- A link between the ring and little finger of a prosthetic hand, so that the two move as one.
- Both fingers turn on the same knuckle axis. The link runs parallel to it, 6.5 mm away.
- Each finger has an aluminium blade with a 3 mm hole there. The facing sides of the blades are 15.5 mm apart; the ring's blade is 4.76 mm thick, the little's 3.42 mm.
- Against the little finger's blade lies a gear segment, 4 mm wide, whose hub has a radius of 4.3 mm about the knuckle.
- The rubber skins of both fingers leave a 5.2 mm hole for the link.
- Load: light. Each finger has its own gear drive, and the link only steadies them within the play of the teeth.
- In sight and splashed. 200 a year.

The load is light and the piece is in sight, so it is turned from black acetal rod: it needs no paint and doesn't corrode.

A peg at each end, 2.96 mm across and 3 mm long, drops into its blade's hole. The shoulders stand against the blades, so the tie is trapped once both fingers are on their pin and needs no fastener. Chamfers of 0.3 mm help the pegs in.

The body is 5 mm thick, but not all the way. Beside the little finger's blade it has to pass the gear's hub: 6.5 − 2.5 = 4.0 mm would cut into the 4.3 mm radius. The last 4.5 mm are therefore turned down to 4 mm, which leaves 0.2 mm.

The model, in CadQuery:

```python
"""Finger tie. Its pegs stand in the cores (the blades) of ring and little finger.

z is the tie's own axis, 6.5 mm from the knuckle's, and runs from the face of the ring finger's blade toward the little finger.
"""

import cadquery as cq

RUN = 0.04
LEAD_IN = 0.3
FACE = 4
KNUCKLE_PIN = 3
HUB_END = 0.3
TIE_D = 5
FINGERS = {  # knuckle's x; room between its posts; side and width of its gear; its core's thickness
    "ring": (12, 10.5, -1, FACE, 4.76),
    "little": (31, 8, -1, FACE, 3.42),
}


def gear_x(name):
    """The middle of a finger's sector or rocker."""
    x, gap, side, gear, core = FINGERS[name]
    return x + side * (gap / 2 - HUB_END - gear / 2)


def core_x(name):
    x, gap, side, gear, core = FINGERS[name]
    return gear_x(name) - side * (gear + core) / 2


def turned(profile):
    """A body of revolution about z from (radius, z) corners."""
    return cq.Workplane("XZ").polyline(profile).close().revolve(360, (0, 0, 0), (0, 1, 0))


TIE_X = core_x("ring") + FINGERS["ring"][-1] / 2
TIE_L, TIE_END = core_x("little") - FINGERS["little"][-1] / 2 - TIE_X, (KNUCKLE_PIN - RUN) / 2
TIE_PROFILE = [(TIE_END - LEAD_IN, -3), (TIE_END, LEAD_IN - 3), (TIE_END, 0), (TIE_D / 2, 0), (TIE_D / 2, TIE_L - FACE - 1), (2, TIE_L - FACE - 0.5), (2, TIE_L),
               (TIE_END, TIE_L), (TIE_END, TIE_L + 3 - LEAD_IN), (TIE_END - LEAD_IN, TIE_L + 3)]

result = turned([(0, -3), *TIE_PROFILE, (0, TIE_L + 3)])
```
